Positions are (x, y) from the centre plane and the wheel axle, rear positive, in mm.
- Carries a robot's electronics and ties the tops of its suspension posts.
- Side walls below: M5 at x ±157, y ±115 and ±170. The walls are welded, so up to 0.5 out.
- Suspension posts: 8.9 spigots at (±100, ±45), to be held square. Rubber stops strike the underside at (±100, 0).
- Deck posts: M6 at (±140, 0) and (±140, 180), about 90 N each.
- Lidar: M3 on a 34 square at (0, -213), lead through its centre. Shell: M5 at (±78, -228).
- Driver: M4, 141 × 60 at (0, 38). Computer: M4, 113 × 60 at (66, 145).
- Power board: M3 standoffs, 114 × 102 at (-66, 149). Inertial sensor: M3 at (-112, 3 ± 18).
- Motor plugs, 20.6 across, pass at (±103, 76); a 12 drainpipe at (137, 112).
- Room: x ±177, y -266 to 210.
- 120 a year.

This is a mounting board that also takes wheel loads, so I make it a flat 3 mm steel plate, 344 × 463 mm. Laser cutting gives the outline and most of the holes, and there is no bend.

The four post holes matter most. They are reamed to 9 mm for the 8.9 mm spigots, because they set the spacing on which the suspension slides. The wall screws get 6.5 mm holes for M5, so a slightly crooked weldment doesn't pull the plate about.

Driver and computer screw into M4 nuts pressed in from below, hence 5.4 mm holes. The power board stands on pressed-in standoffs, and the sensor's holes are tapped. The plug passages are 30 mm, which leaves room for a rubber grommet.

Forward of the axle there is little to carry. Three windows there, one of 260 × 50 mm and two of 70 × 84 mm, take out about 0.6 kg.

CAD program (CadQuery, mm):

```python
"""Electronics plate."""

import cadquery as cq

PLATE_T = 3
FLOOR_X = 172
TRAY_YS = (-258, 205)
TRAY_SCREWS = [(x, y) for x in (-157, 157) for y in (-170, -115, 115, 170)]
NOSE_SCREWS = [(x, -228) for x in (-78, 78)]
DECK_POSTS = [(x, y) for x in (-140, 140) for y in (0, 180)]
GUIDE_X = 100
GUIDE_Y = 45
GUIDE_HOLE = 9
GUIDES = [(s * GUIDE_X, t * GUIDE_Y) for s in (1, -1) for t in (-1, 1)]
LIDAR_Y = -213
LIDAR_HOLES = 34
DRIVER_AT = (0, 38)
DRIVER_HOLES = (141, 60)
COMPUTER_AT = (66, 145)
COMPUTER_HOLES = (113, 60)
IMU_AT = (-112, 3)
IMU_HOLES = 36
POWER_BOARD_AT = (-66, 149)
POWER_BOARD_HOLES = (114, 102)
STANDOFF_D = 4.2
MOTOR_GROMMET = (30, 24)
TRAY_GROMMETS = [(103, 76), (-103, 76)]
LIDAR_LEAD_D = 16
DOWNPIPE_AT = (137, 112)
DOWNPIPE_HOLE = 16
M3 = 3.4
M5 = 5.5
M6 = 6.6
WIDE = 1  # more, where a screw joins bent or welded pieces
CLINCH = {4: (5.4, 7.9, 2), 5: (6.4, 8.7, 2), 6: (8.7, 11, 4)}  # shank, body, height


def grid(size, at=(0, 0)):
    return [(at[0] + s * size[0] / 2, at[1] + t * size[1] / 2) for s in (-1, 1) for t in (-1, 1)]


def pair(x, y):
    return [(-x, y), (x, y)]


IMU_SCREWS = [(IMU_AT[0], IMU_AT[1] + s * IMU_HOLES / 2) for s in (-1, 1)]
UNIT_SCREWS = grid(DRIVER_HOLES, DRIVER_AT) + grid(COMPUTER_HOLES, COMPUTER_AT)
LIDAR_SCREWS = grid((LIDAR_HOLES, LIDAR_HOLES), (0, LIDAR_Y))

# windows to save weight
windows = (
    cq.Workplane("XY")
    .pushPoints([(0, -88)])
    .rect(260, 50)
    .pushPoints(pair(102, -170))
    .rect(70, 84)
    .extrude(PLATE_T)
    .edges("|Z")
    .fillet(10)
)

plate = (
    cq.Workplane("XY")
    .pushPoints([(0, sum(TRAY_YS) / 2)])
    .rect(2 * FLOOR_X, TRAY_YS[1] - TRAY_YS[0])
    .extrude(PLATE_T)
    .edges("|Z")
    .fillet(10)
    .cut(windows)
)

for places, d in (
    (GUIDES, GUIDE_HOLE),
    (DECK_POSTS, M6),
    (TRAY_SCREWS + NOSE_SCREWS, M5 + WIDE),
    (LIDAR_SCREWS, M3),
    (UNIT_SCREWS, CLINCH[4][0]),
    (IMU_SCREWS, 3),
    (grid(POWER_BOARD_HOLES, POWER_BOARD_AT), STANDOFF_D),
    (TRAY_GROMMETS, MOTOR_GROMMET[0]),
    ([(0, LIDAR_Y)], LIDAR_LEAD_D),
    ([DOWNPIPE_AT], DOWNPIPE_HOLE),
):
    plate = plate.cut(cq.Workplane("XY").pushPoints(places).circle(d / 2).extrude(PLATE_T))

result = plate
```
